Knocks against stones and tank walls would ruin the sensing tip of this water probe, so it needs a protector that users remove by hand and brush clean. Measured from the handle's shoulder, the probe has an M22 x 1 male thread 8 long, a nose no wider than 20.4 after that, a temperature sensor in its side at 44.75, and a cap 17.5 across that ends at 73. The assembly must pass a 30 mm opening. Water, fresh or salt, has to flow freely past both sensors, and since the potted probe is barely heavier than water, this piece must add at least 50 g of sinking weight; 5,000 a year.

Weight, salt water and knocks all point to 316 stainless. Cut tube, 25 outside and 21 inside, needs little turning and clears the nose by 0.3 a side.

It is 89.5 long, so its open end stands 16.5 beyond the cap. Volume is about 11.4 ml: 91 g of steel less 11 g of displaced water leaves 80 g to sink the probe.

The thread is cut 10 long for 8 of male thread, so the end face meets the shoulder before the thread runs out. It comes off in 8 turns.

Twelve holes of 7.5 stand in four rows, 25 apart along the tube. The middle ones are at 44.75, level with the temperature sensor, and the front ones beside the cap. They are countersunk to 9, which takes the sharp edge off for fingers and brush. The tube is then polished and passivated.

The part in FreeCAD (millimetres):

```python
"""Guard."""

import FreeCAD as App
import Part
from FreeCAD import Vector

PROBE_D = 25
GUARD_L = 89.5
GUARD_BORE = 21
HOLE_D, HOLE_SINK, HOLE_PITCH, HOLE_ROWS = 7.5, 9, 25, 4
HOLE_Z = [GUARD_L / 2 + HOLE_PITCH * k for k in (-1, 0, 1)]
THREAD_D = 22
GUARD_THREAD_L = 10


def turned(*profile):
    """A profile of (r, z), revolved about z."""
    points = [Vector(x, 0, z) for x, z in profile]
    face = Part.Face(Part.makePolygon(points + points[:1]))
    return face.revolve(Vector(0, 0, 0), Vector(0, 0, 1), 360)


r, bore = PROBE_D / 2, GUARD_BORE / 2
guard = turned((THREAD_D / 2, 0), (r - 0.3, 0), (r, 0.3), (r, GUARD_L - 0.3), (r - 0.3, GUARD_L), (bore + 0.4, GUARD_L), (bore, GUARD_L - 0.4), (bore, GUARD_THREAD_L), (THREAD_D / 2, GUARD_THREAD_L))

inward = Vector(-1, 0, 0)
holes = []
for z in HOLE_Z:
    start = Vector(r, 0, z)
    hole = Part.makeCylinder(HOLE_D / 2, 4, start, inward)
    sink = Part.makeCone(HOLE_SINK / 2, HOLE_D / 2, (HOLE_SINK - HOLE_D) / 2, start, inward)
    for k in range(HOLE_ROWS):
        for tool in (hole, sink):
            holes.append(tool.rotated(Vector(0, 0, 0), Vector(0, 0, 1), 360 / HOLE_ROWS * k))

result = guard.cut(holes)
Part.show(result)
```
